Inside two watertight boxes on a dredging robot, small electrical units need a mounting above the floor, where leaked water would gather first. One design serves both boxes. Positions are from the tray's middle, x across and y along.

- Driver board, 100 x 130: four M3 standoffs at x ±45, y 25 and 145. It warms up and needs air beneath.
- Converter or terminal strip: two M3 screws at x ±43, y -80.
- Leak probe: one M3 screw at x 0, y -160. Its leg begins 32 mm beyond the screw and hangs 24 mm below the mounting face. It must end just above the floor.
- The floor is flat, 294 x 548 inside. Valves hang 91 mm above it.
- There is no access from below once the tray is in.
- Load is under 1 kg. 120 are needed a year.

The leak probe sets the height. Its leg hangs 24 mm below the mounting face, so a face 25 mm above the floor leaves its tip 1 mm clear.

A channel with its legs down gives that height without separate feet. I cut it by laser from 3 mm S235 and fold two edges: 180 mm wide, 380 mm long, welded to the floor along its legs. It ends 30 mm past the probe's screw, so the leg hangs free by 2 mm.

Nuts could not be reached from below, so all seven holes are tapped M3 in the sheet. 3 mm gives six turns of thread, enough for units this light. A 110 mm opening under the board lets air reach its underside, and still leaves 35 mm of sheet on each side.

CAD program (CadQuery, mm):

```python
"""Tray."""

import cadquery as cq

SIDES = (1, -1)
SHEET, BEND_R = 3, 3
TRAY_W, TRAY_L, TRAY_H = 180, 380, 25
BOARD_HOLES = (90, 120)
BOARD_Y = 85
CONVERTER_Y, CONVERTER_HOLES, PROBE_Y = -80, 86, -160


def grid(w, h):
    return [(a * w / 2, b * h / 2) for a in SIDES for b in SIDES]


holes = [(x, BOARD_Y + y) for x, y in grid(*BOARD_HOLES)] + [(s * CONVERTER_HOLES / 2, CONVERTER_Y) for s in SIDES] + [(0, PROBE_Y)]

inside = (
    cq.Workplane("XY", origin=(0, 0, -SHEET))
    .rect(TRAY_W - 2 * SHEET, TRAY_L)
    .extrude(SHEET - TRAY_H)
    .edges("|Y and >Z")
    .fillet(BEND_R)
)
tray = (
    cq.Workplane("XY")
    .rect(TRAY_W, TRAY_L)
    .extrude(-TRAY_H)
    .edges("|Y and >Z")
    .fillet(BEND_R + SHEET)
    .cut(inside)
    .pushPoints(holes)
    .hole(3, SHEET)
    .pushPoints([(0, BOARD_Y)])
    .hole(110, SHEET)  # lets air under the board
)

result = tray
```
